Needed: 600 a year of the latch that locks a prosthetic elbow. Origin on the elbow axis, forearm toward -x.

It swings 11.5° on a 3 mm hardened pin at (-15.2, -7.6), between plates 6.1 mm apart. It drops into notches in a 4.4 mm thick sector of 13.2 mm radius. The engaged notch is centred at 12.4 mm radius, at 245°, and opens toward 250°. It is 1.70 mm wide there, widens inward by 5° a side, and is 1.35 mm deeper at the floor. From 0.15 mm outside its centre, the flank toward the latch's pivot is bevelled off at 45°. Flanks are held to ±0.02 mm.

A 4 mm m6 pin, fixed in the latch at (-18.7, 0), is moved by a lever to release it. The end of the pin's window in the front plate stops it there when the latch drops in. A spring of 4.3 mm diameter pushes toward -y at x -25.3, with 20 N, its end at y -9.6. The forearm's stud fills the space above y -3.5 from x -22.2 outward, and everything beyond x -28.7.

Locked, it holds 10 N m either way, with no more than 2° of shake, and must not creep out.

At 12.4 mm radius, 10 N m is 806 N on the tooth. The spring holds the latch in with only 20 x 10.1 = 200 N mm, so the flanks must not push it out. The tooth matches the notch's 5° undercut, and a load either way draws it in.

It is 1.48 mm wide at its middle. The 0.22 mm of play lets its wider head through the notch's throat, and costs 1.0° of shake. Without its fillets, which thicken it to about 1.5 mm, the neck would be 1.25 mm: over the 4.4 mm engaged, 806 x 1.3 / (4.4 x 1.25² / 6) = 915 MPa at most. That asks for 42CrMo4, milled, hardened to 45 HRC, where it yields near 1,300 MPa, and ground in the bores.

The body is 5.8 mm thick, with 0.3 mm of float between the plates. It turns on a 3.03 mm bore. The lever's pin is pressed into 3.99 mm, in a boss of 3.2 mm radius. A seat 4.5 mm wide and 0.8 mm deep in the tail keeps the spring in place.

The part in CadQuery (millimetres):

```python
"""Pawl, drawn with its pivot as the origin; the elbow axis lies at (15.2, 7.6) from there."""

from math import asin, atan2, cos, degrees, dist, radians, sin, tan
import cadquery as cq

EDGE = 0.3  # broken edge
CLOSE = 0.03  # running clearance, where play would shake the locked elbow
NOTCH_W = 1.7
TOOTH_R, TOOTH_ANGLE = 12.4, 245
TOOTH_UNDERCUT = 5  # a side: tooth and notch are a dovetail, so that a load either way draws the tooth in
TOOTH_PLAY = 0.22
TOOTH_W = NOTCH_W - TOOTH_PLAY
TOOTH_TIP, TOOTH_CORNER, TOOTH_NECK, TOOTH_ROOT, TOOTH_BACK = -0.7, 0.25, 1.3, 1.5, 3.6
TOOTH_FLARE, TOOTH_FLARE_R = 20, 1.5  # the tooth widens again outside the sector's rim
DOWEL_D = 3
PAWL_PIVOT = (-15.2, -7.6)
PAWL_T = 5.8
PAWL_BOSS_R, PAWL_TAIL, PAWL_HEEL = 3.2, (-28.4, -8.8), (-27.5, -12.5)
CAM_PIN = (-18.7, 0)
CAM_PIN_D = 4
CAM_PIN_PRESS = 0.01
LOCK_SPRING_X = -25.3
SPRING_SEAT_D = 4.5
SPRING_SEAT_H = 0.8
HUB = "hub"


def polar(r, angle, centre=(0, 0)):
    return (centre[0] + r * cos(radians(angle)), centre[1] + r * sin(radians(angle)))


def heading(a, b):
    return degrees(atan2(b[1] - a[1], b[0] - a[0]))


def seen_from(origin, point):
    return (point[0] - origin[0], point[1] - origin[1], *point[2:])


def outline(nodes, origin=(0, 0)):
    """A closed wire, anticlockwise through corners (x, y, radius) and round hubs (x, y, radius, HUB)."""
    nodes = [seen_from(origin, node) for node in nodes]
    wrap = [node[2] if HUB in node else 0 for node in nodes]
    ways = [heading(a, b) - degrees(asin((rb - ra) / dist(a[:2], b[:2]))) for a, b, ra, rb in zip(nodes, nodes[1:] + nodes[:1], wrap, wrap[1:] + wrap[:1])]
    arcs = []
    for node, into, out in zip(nodes, ways[-1:] + ways, ways):
        radius = node[2]
        if HUB in node:
            bend, centre = (out - into) % 360, node[:2]
        else:
            bend = (out - into + 180) % 360 - 180
            radius *= 1 if bend > 0 else -1
            centre = polar(radius / cos(radians(bend / 2)), into + bend / 2 + 90, node)
        arcs.append([polar(radius, into + bend * part - 90, centre) for part in (0, 0.5, 1)])
    wire = cq.Workplane("XY").moveTo(*arcs[-1][2])
    for start, middle, end in arcs:
        wire = wire.lineTo(*start).threePointArc(middle, end)
    return wire.close()


TOOTH = polar(TOOTH_R, TOOTH_ANGLE)
TOOTH_WAY = heading(PAWL_PIVOT, TOOTH) - 90  # the tooth stands square to the line to the pawl's pivot
PAWL_BORES = [(DOWEL_D + CLOSE, (0, 0)), (CAM_PIN_D - CAM_PIN_PRESS, seen_from(PAWL_PIVOT, CAM_PIN))]


def flank(width, side, along):
    """A point on a flank of a tooth or notch of that width, that far outward of the tooth's middle; side 1 carries the forearm's weight."""
    across = width / 2 - along * tan(radians(TOOTH_UNDERCUT))
    return polar(side * across, TOOTH_WAY + 90, polar(along, TOOTH_WAY, TOOTH))


def pawl_outline():
    neck = flank(TOOTH_W, 1, TOOTH_NECK)
    back = polar(TOOTH_BACK - TOOTH_NECK, TOOTH_WAY + TOOTH_FLARE, neck)
    tooth = [(*back, 1.5), (*neck, TOOTH_FLARE_R), *[(*flank(TOOTH_W, side, TOOTH_TIP), TOOTH_CORNER) for side in (1, -1)], (*flank(TOOTH_W, -1, TOOTH_ROOT), 0.8)]
    return outline([(*PAWL_HEEL, 0.6), *tooth, (-11.3, -8.6, 4), (-12.4, -5.8, 3), (-14.8, -3, 4), (*CAM_PIN, PAWL_BOSS_R, HUB), (-19.8, PAWL_TAIL[1], 1.6), (*PAWL_TAIL, 0.3)], PAWL_PIVOT)


pawl = pawl_outline().extrude(PAWL_T)
for diameter, place in PAWL_BORES:
    pawl = (
        pawl.faces(">Z")
        .workplane(origin=(0, 0, PAWL_T))
        .pushPoints([place])
        .cskHole(diameter, diameter + 2 * EDGE, 90)
    )

spring_seat = (
    cq.Workplane("XZ", origin=(LOCK_SPRING_X - PAWL_PIVOT[0], PAWL_TAIL[1] - PAWL_PIVOT[1], PAWL_T / 2))
    .circle(SPRING_SEAT_D / 2)
    .extrude(SPRING_SEAT_H)
)

result = pawl.cut(spring_seat)
```
